A servo motor's rotor core consists of four rings in a row, each with its own magnets. The rows are set on by 3.75° each, to stop cogging. This ring is for both ends of the row.

- Shaft: 34.06 mm, with a keyway 8 mm wide whose floor is 14 mm from the axis. The ring is glued on, and the keyway must drive it.
- Eight magnets, 27.5 mm long and 3.5 mm thick, with an inner radius of 39.5 mm and an arc of 38°. The ring must place them without a jig.
- The middle of one gap between magnets lies 5.625° from the keyway at one end of the row, and -5.625° at the other. One part must serve both.
- A quarter of 43 Nm, at up to 5,000 rpm.
- Inertia should be low, as the axis reverses often.
- 12,000 a year.

The ring carries steady magnetic flux, so it needs no thin sheets. A solid ring with one section throughout can be pressed from iron powder and sintered, with every feature formed by the tool.

Eight ribs, 1.2 mm high, stand between the magnets and leave each 0.3° of play. They are set 5.625° on from the tongue. Turned over, the same ring gives -5.625°, so one tool serves both ends.

The bore is 34.2 mm, which leaves 0.07 mm all round for glue. The tongue is 7.85 mm wide. Even without glue, 10.75 Nm presses its flank with only about 17 MPa.

A 13.5 mm hole lies under the middle of each pole, on a 55 mm circle. There the flux divides to both sides and little runs round the ring, so the iron can be spared. The eight holes take out over a quarter of the section and lower the inertia.

The model, in CadQuery:

```python
"""End core ring."""

from math import cos, radians, sin
import cadquery as cq

KEY_W = 8
SHEETS = 220
SHEET_T = 0.5
STACK_L = SHEETS * SHEET_T
SLOTS = 24
SLOT_PITCH = 360 / SLOTS
POLES = 8
MAGNET_RINGS = 4
MAGNET_ARC = 38
MAGNET_L, SKEW_STEP = STACK_L / MAGNET_RINGS, SLOT_PITCH / MAGNET_RINGS
CORE_D, CORE_BORE, CORE_HOLE_D, CORE_HOLE_CIRCLE = 79, 34.2, 13.5, 55
CORE_RIB_H, MAGNET_PLAY = 1.2, 0.3  # ribs between the magnets, and a magnet's play between them in degrees
RING_BORE = 34
TONGUE_DEPTH = 3


def polar(r, angle):
    return r * cos(radians(angle)), r * sin(radians(angle))


skew = 3 * SKEW_STEP / 2

inner, outer = CORE_D / 2 - 1, CORE_D / 2 + CORE_RIB_H
half_angle = (360 / POLES - MAGNET_ARC - MAGNET_PLAY) / 2
rib = (
    cq.Workplane("XY")
    .moveTo(*polar(inner, -half_angle))
    .lineTo(*polar(outer, -half_angle))
    .threePointArc((outer, 0), polar(outer, half_angle))
    .lineTo(*polar(inner, half_angle))
    .close()
    .extrude(MAGNET_L)
    .edges("|Z")
    .fillet(0.4)
)

tongue = (
    cq.Workplane("XY")
    .center(RING_BORE / 2 + 0.3, 0)
    .rect(2 * TONGUE_DEPTH, KEY_W - 0.15)
    .extrude(MAGNET_L)
    .edges("|Z")
    .fillet(0.8)
)

holes = (
    cq.Workplane("XY")
    .polarArray(CORE_HOLE_CIRCLE / 2, skew + 180 / POLES, 360, POLES)
    .circle(CORE_HOLE_D / 2)
    .extrude(MAGNET_L)
)

iron = cq.Workplane("XY").circle(CORE_D / 2).circle(CORE_BORE / 2).extrude(MAGNET_L)
for i in range(POLES):
    iron = iron.union(rib.rotate((0, 0, 0), (0, 0, 1), skew + i * 360 / POLES))

result = iron.union(tongue).cut(holes)
```
